A lathe spindle's front roller bearing has a bore tapered 1:12 and is pushed up a matching taper until its inner ring has swelled enough to leave 2 µm of preload. Something must stop it exactly there. The spindle offers a square shoulder of 120 mm diameter, where the taper measures 103.5 mm; the bearing's face should stop about 5 mm from it, and the true distance is measured on each spindle. A stationary cap with a bore of 120.6 mm surrounds the place. The stop turns with the spindle at up to 4,750 rpm and is clamped by the bearing nut. We build 120 spindles a year.

What counts here is width. On a 1:12 taper, 12 µm of travel changes the bearing's bore by 1 µm, so a stop that is 0.02 mm too wide or narrow would nearly lose or double the preload. No stock tolerance gives that, so I make a plain ring whose faces can be ground to the measured gap at assembly.

Finished, it is about 5 mm wide, stiff enough to stay flat on the grinder's magnet. The blank is turned 5.5 mm wide. One of 5 mm would have nothing to grind off where the gap comes out wider: a taper only 0.01 mm thicker stops the bearing 0.12 mm further from the shoulder. The extra 0.5 mm covers a taper 0.03 mm thicker, which takes 0.36 mm, and leaves 0.14 mm to clean up both faces. The bore is 103.6 mm: it passes the thick end of the taper with 0.1 mm to spare and never wedges on it. The outside is 118 mm, inside the shoulder's edge and 1.3 mm from the standing cap all round. Between them is a face 7.2 mm broad, 2,500 mm² in all, so the nut's clamping hardly squeezes it.

C45 is turned from bar or tube and then ground on both faces. There are no slots or holes, so it stays in balance at speed.

The model, in FreeCAD:

```python
"""Front set ring."""

import FreeCAD as App
import Part
from FreeCAD import Vector

FRONT_D = 100
ROLLER_W = 37
BORE_TAPER, SET_RING_W = 12, 5  # the bearing is driven up a taper 1:12, against this ring, which is ground to leave 2 um of preload
GRIND_STOCK = 0.5  # on the blank's width, for a gap that comes out wider

bore = FRONT_D + (ROLLER_W + SET_RING_W) / BORE_TAPER + 0.1
outside = 118
width = SET_RING_W + GRIND_STOCK

plain = Part.makeCylinder(outside / 2, width).cut(Part.makeCylinder(bore / 2, width + 2, Vector(0, 0, -1)))

result = plain
Part.show(result)
```
